This part shuts the gear case of a driven wheel and holds the outer wheel bearing and the shaft seal.

- Datum: joint face with the case, z 0, on the wheel axis, outward positive.
- Case outline at the joint: 56 mm radius round the wheel axis and 42 mm round a second axis 63 mm away, joined by tangents. The gear chamber is 10 mm smaller all round.
- Bearing 6205 (52 × 15 mm): its outer face at z 16, held against moving outward.
- Shaft seal 35 × 47 × 7 mm: its outer face at z 28.
- The shaft's flange turns from z 29 on. The wheel's rim begins at z 14 and has a 116 mm hollow.
- Radial load on the bearing: about 1.3 kN.
- Must keep grease in and mop water out; must come off for service and return true to the bearing in the case.
- 480 a year.

A plate with a tall boss would waste most of a milled block, and 480 a year pay for a simple pattern. So the cover is sand-cast in ductile iron, joint face down, with 1.2° of draft and a 3 mm fillet at the boss.

The plate is 9.6 mm thick, which stays clear of the wheel's rim. The 68 mm boss reaches into the wheel's hollow and stops at z 28, 1 mm before the turning flange. It leaves about 8 mm of iron round the bearing. Pressure there is only 1,300 N / (52 × 15 mm²) = 1.7 MPa.

Joint face, groove, bearing seat and dowel holes are cut in one set-up, so two dowels bring the seat back in line. A 5 mm collar separates bearing and seal. A 1.5 mm cord lies in a 1.15 mm deep groove, squeezed by 23%. Eight M4 screws sit just outside it; on a 10 mm wide joint that leaves only 0.75 mm between hole and groove, which needs careful drilling.

CAD program (FreeCAD, mm):

```python
"""Case cover. z runs outward along the wheel axis, as in the brief, but the joint face lies at z 152 here."""

import FreeCAD as App
import Part
from FreeCAD import Vector
from math import acos, cos, degrees, radians, sin, tan


def polar(r, angle, centre=(0, 0)):
    return (centre[0] + r * cos(radians(angle)), centre[1] + r * sin(radians(angle)))


SIDES = (-1, 1)
CLEAR = {2: 2.4, 3: 3.4, 4: 4.5, 5: 5.5, 6: 6.6, 8: 9, 10: 11}
LEAD_IN = 0.6
COVER_FACE = 152
CORD_GROOVE = (2, 1.15)
COVER_T, OUTER_SEAT, SEAL_SEAT, BOSS_END, BOSS_D = 8, 168, 173, 180, 68
BEARING_6205 = (25, 52, 15)
SEAL = (35, 47, 7)
GEAR_MODULE = 2
GEAR_TEETH = 42
PINION_TEETH = 21
MOTOR_X = GEAR_MODULE * (GEAR_TEETH + PINION_TEETH) / 2
CASE_R = (56, 42)
CHAMBER_R = (46, 32)
DRAFT = 1.2
CAST_R = 3
SPOT_FACE = (10, 1.6)
SEAM_R, CORD_R = [r - 4 for r in CASE_R], [r + 2 for r in CHAMBER_R]
FLANK = degrees(acos((CASE_R[0] - CASE_R[1]) / MOTOR_X))
COVER_SCREWS = [p for s in SIDES for p in (polar(SEAM_R[0], s * 150), polar(SEAM_R[0], s * 100), polar(sum(SEAM_R) / 2, s * FLANK, (MOTOR_X / 2, 0)), polar(SEAM_R[1], s * 45, (MOTOR_X, 0)))]
COVER_DOWELS = [(-SEAM_R[0], 0), (MOTOR_X + SEAM_R[1], 0)]
HOUSING_D = BEARING_6205[1] - 0.01


def case_plan(radii, z):
    """The gear case's outline: an arc round the wheel shaft, an arc round the pinion and their tangents."""
    big, small = ([Vector(*polar(r, a, (x, 0)), z) for a in (FLANK, middle, -FLANK)] for r, x, middle in zip(radii, (0, MOTOR_X), (180, 0)))
    return Part.Wire([
        Part.Arc(*big).toShape(),
        Part.LineSegment(big[2], small[2]).toShape(),
        Part.Arc(*small[::-1]).toShape(),
        Part.LineSegment(small[0], big[0]).toShape(),
    ])


NUT_ROOM_D = 44


def root_edges(part, z):
    """Where a boss rises from the flat face at z."""
    return [e for e in part.Edges if e.isClosed() and abs(e.CenterOfMass.z - z) < 0.1]


def joint_plan(stock):
    """The outline at the parting, which the draft narrows to CASE_R at the finished joint face."""
    return case_plan([r + stock * tan(radians(DRAFT)) for r in CASE_R], COVER_FACE - stock)


def cover_casting(stock=0):
    face = COVER_FACE + COVER_T + SPOT_FACE[1]
    top = case_plan([r - (face - COVER_FACE) * tan(radians(DRAFT)) for r in CASE_R], face)
    plate = Part.makeLoft([joint_plan(stock), top], True, True)
    boss_h = BOSS_END + stock - face
    boss = Part.makeCone(BOSS_D / 2, BOSS_D / 2 - boss_h * tan(radians(DRAFT)), boss_h, Vector(0, 0, face))
    casting = plate.fuse(boss).removeSplitter()
    return casting.makeFillet(CAST_R, root_edges(casting, face))


def make_case_cover():
    cover = cover_casting()
    thickness = COVER_T + SPOT_FACE[1]

    holes = []
    for x, y in COVER_SCREWS:
        holes.append(Part.makeCylinder(CLEAR[4] / 2, thickness, Vector(x, y, COVER_FACE)))
        holes.append(Part.makeCylinder(SPOT_FACE[0] / 2, SPOT_FACE[1], Vector(x, y, COVER_FACE + COVER_T)))
    for x, y in COVER_DOWELS:
        holes.append(Part.makeCylinder(4.05 / 2, thickness, Vector(x, y, COVER_FACE)))
    cover = cover.cut(holes)

    outer, inner = (
        Part.Face(case_plan([r + side * CORD_GROOVE[0] / 2 for r in CORD_R], COVER_FACE)).extrude(Vector(0, 0, CORD_GROOVE[1]))
        for side in (1, -1)
    )
    cover = cover.cut(outer.cut(inner))

    # bearing housing, nut room and seal seat
    bore = [
        (0, COVER_FACE),
        (HOUSING_D / 2 + LEAD_IN, COVER_FACE),
        (HOUSING_D / 2, COVER_FACE + LEAD_IN),
        (HOUSING_D / 2, OUTER_SEAT),
        (NUT_ROOM_D / 2, OUTER_SEAT),
        (NUT_ROOM_D / 2, SEAL_SEAT),
        (SEAL[1] / 2, SEAL_SEAT),
        (SEAL[1] / 2, BOSS_END - LEAD_IN),
        (SEAL[1] / 2 + LEAD_IN, BOSS_END),
        (0, BOSS_END),
    ]
    profile = Part.Face(Part.makePolygon([Vector(r, 0, z) for r, z in bore + bore[:1]]))
    cover = cover.cut(profile.revolve(Vector(0, 0, 0), Vector(0, 0, 1), 360))
    return cover.removeSplitter()


result = make_case_cover()
Part.show(result)
```
